Two of these support the engine on the deck of a mini excavator, 232 mm apart; 1,000 a year.

Measured from the deck's top and from the outer face of a rib that stands on the deck:
- The deck is 12 mm steel. The rib is 42 mm high and runs on under the engine's flat underside, which must clear it.
- Each part takes two M10 × 30 bolts, 35 and 135 mm from the rib's face. The engine's flange is 15 mm thick.
- The bolts are fitted from above; there is no reach from below.
- A drain plug hangs 10 mm below the engine, between the two parts, and must stay accessible.
- The power unit weighs 42 kg, gives 22 Nm and shakes all day.

The rib decides the height. A 45 mm square bar lifts the engine 3 mm clear of it, and leaves 35 mm between drain plug and deck.

Solid S235 bar is simply sawn to length and welded down. It also gives the bolts real thread: each M10 hole is tapped 20 mm deep and drilled 5 mm deeper, while the bolt enters 15 mm. The holes are blind and need no nuts underneath. They are tapped after welding, so heat can't pull the two bars' threads out of line with the engine's feet.

The bar is 155 mm long. It starts against the rib, where it can be welded to that as well as to the deck, and ends 20 mm past the outer bolt.

The model, in CadQuery:

```python
"""Engine base. z = 0 is the deck's top; the rib's outer face is at x = -60, and the bar runs from it toward -x."""

import cadquery as cq

ENGINE_BASE_T = 45
ENGINE_BOLTS = [(x, y) for y in (-116, 116) for x in (-195, -95)]
ENGINE_BASE_XS = (-215, -60)


def blind_taps(body, d, core, depth, places):
    """Tapped holes down z of each place, drilled 5 deeper."""
    tap = (
        cq.Workplane("XZ")
        .polyline([
            (0, 0),
            (d / 2, 0),
            (d / 2, -depth),
            (core / 2, -depth),
            (core / 2, -depth - 5),
            (0, -depth - 5 - 0.3 * core),
        ])
        .close()
        .revolve(360, (0, 0, 0), (0, 1, 0))
    )
    for place in places:
        body = body.cut(tap.translate(place))
    return body


ENGINE_BASE_TAPS = [(x, 0, ENGINE_BASE_T) for x, _ in ENGINE_BOLTS[:2]]

part = cq.Workplane("XY", origin=(ENGINE_BASE_XS[0], 0, 0)).box(
    ENGINE_BASE_XS[1] - ENGINE_BASE_XS[0],
    ENGINE_BASE_T,
    ENGINE_BASE_T,
    centered=(False, True, False),
)

result = blind_taps(part, 10, 8.5, 20, ENGINE_BASE_TAPS)
```
